Between a microphone's yoke and its stand sits this adapter, which must screw onto any stand with a male 5/8"-27 thread up to 18 mm long and seat on a 22 mm shoulder. On its top lies the yoke's flat steel floor, 20 mm wide and 2.5 mm thick, held by two M4x8 screws 15 mm apart, and round its lower end goes a thin nameplate 19.5 mm high and about 93 mm long. A 50 N push on the head, 178 mm above the top face, must not loosen it; it may be up to 45 mm tall, is handled often, and 3,000 are made a year.

The stand thread and the yoke's screws come from opposite ends and must not meet. The thread is 19.5 mm deep, for an 18 mm spigot, with a plain 15 mm bore on to 21.5 mm. The M4 holes go 7 mm down from the top of a 34 mm body, which leaves 5.5 mm of solid metal between.

The push gives 50 x 0.178 = 8.9 N m. Prising over the yoke's edge, 10 mm from the screws, it pulls each with 8,900 / 10 / 2 = 445 N, light work for an M4.

I turn it from 30 mm brass bar, which cuts freely and takes nickel well. The lower 20 mm stays at bar size, so the nameplate wraps it almost fully. Above it a 26 mm neck still supports the yoke's full width. A countersink at the mouth helps the stand's thread to start.

The model, in CadQuery:

```python
"""Socket."""

import cadquery as cq

STAND_D = 25.4 * 5 / 8
TAP_DRILL = 15
STAND_MOUTH = 17  # countersink of the stand thread
SOCKET_D, SOCKET_H, NECK_D, SKIRT_H = 30, 34, 26, 20
SOCKET_TAP, SOCKET_BORE, SOCKET_SCREW_X, SOCKET_SCREW_DEPTH = 19.5, 21.5, 7.5, 7
SIDES = (-1, 1)

result = (
    cq.Workplane("XY")
    .circle(SOCKET_D / 2)
    .extrude(SKIRT_H)
    .faces(">Z")
    .workplane()
    .circle(NECK_D / 2)
    .extrude(SOCKET_H - SKIRT_H)
    .faces(">Z")
    .edges()
    .chamfer(0.5)
    .faces("<Z")
    .workplane()
    .cskHole(STAND_D, STAND_MOUTH, 90, SOCKET_TAP)
    .faces("<Z")
    .workplane()
    .hole(TAP_DRILL, SOCKET_BORE)
    .faces(">Z")
    .workplane()
    .pushPoints([(s * SOCKET_SCREW_X, 0) for s in SIDES])
    .hole(4, SOCKET_SCREW_DEPTH)
)
```
